Please design the driven belt pulley for a robot's elbow gearbox. It must turn 1.6 times slower than the motor's flanged 30-tooth pulley. The belt is endless, with round teeth at 3 mm pitch, and 9 mm wide.

The pulley fits on the gearbox's hollow input shaft, which points down. Take the shaft's end face as zero. The shaft is 34 mm across outside, with a 21 mm bore and six M3 threads on a 27.5 mm circle. The gearbox body begins 6 mm above zero. A disc that does not spin lies 7 mm below it, and nothing may touch that. The belt's middle runs 0.65 mm below zero. A cable tube that does not spin, 18.8 mm across, passes through the bore.

Speed reaches 3,000 rpm and torque 1.1 N m. The belt must slide on from below with the pulley in place. It runs in a clean room, so wear dust matters. We make 200 robots a year.

The ratio asks for 30 x 1.6 = 48 teeth, which gives a pulley 45 mm across. That is wider than the shaft, so the rim can reach 4.5 mm up around it. This centres the pulley on the 34 mm diameter and puts the belt almost over the shaft's end, with 1.5 mm left to the gearbox.

The toothed face is 10.3 mm wide for the 9 mm belt. It has no flanges, so the belt slides on from below; the motor's pulley guides it.

Six M3 button screws hold a 4 mm web. At 1.1 N m each carries only 1.1/(0.01375 x 6) = 13 N. Their heads sit in a recess 1.8 mm deep, so nothing stands out toward the disc 1.2 mm below. The 21 mm bore continues the shaft's and clears the tube.

I turn it from ready-toothed aluminium bar, which saves cutting teeth. Hard anodising protects them from belt wear.

CAD program (CadQuery, mm):

```python
"""Elbow input pulley."""

import math
import cadquery as cq

LEAD_IN = 0.5
CLEAR = {1.6: 1.8, 2: 2.4, 2.5: 2.9, 3: 3.4, 4: 4.5, 5: 5.5, 6: 6.6, 8: 9}

# the round-tooth belt and its driven pulley
pitch, driven = 3, 48
# land under the pitch line, groove depth and width, pulley face
land, depth, groove, face = 0.38, 1.28, 1.9, 10.3

# the reducer's hollow input
bore = 21
input_d, input_pcd = 34, 27.5

PULLEY_SPIGOT, PULLEY_WEB = 4.5, 4  # an input pulley reaches so far over the reducer's shaft


def radius(teeth):
    return teeth * pitch / (2 * math.pi)


def pulley_teeth(teeth):
    """The grooves between the teeth, over the whole face."""
    r = radius(teeth) - land
    return (
        cq.Workplane("XY", origin=(0, 0, PULLEY_SPIGOT))
        .polarArray(r, 0, 360, teeth)
        .slot2D(2 * depth, groove)
        .extrude(-face)
    )


spigot_recess = cq.Workplane("XY").circle(input_d / 2).extrude(PULLEY_SPIGOT)
web_recess = (
    cq.Workplane("XY", origin=(0, 0, -PULLEY_WEB))
    .circle(input_d / 2 + 0.5)
    .extrude(-face)
)
screw_holes = (
    cq.Workplane("XY")
    .polarArray(input_pcd / 2, 0, 360, 6)
    .circle(CLEAR[3] / 2)
    .extrude(face, both=True)
)
shaft_bore = cq.Workplane("XY").circle(bore / 2).extrude(face, both=True)

pulley = (
    cq.Workplane("XY", origin=(0, 0, PULLEY_SPIGOT))
    .circle(radius(driven) - land)
    .extrude(-face)
    .cut(spigot_recess)
    .faces(">Z")
    .edges(cq.selectors.RadiusNthSelector(0))
    .chamfer(LEAD_IN)
    .cut(web_recess)
    .cut(screw_holes)
    .cut(shaft_bore)
    .cut(pulley_teeth(driven))
)

result = pulley
```
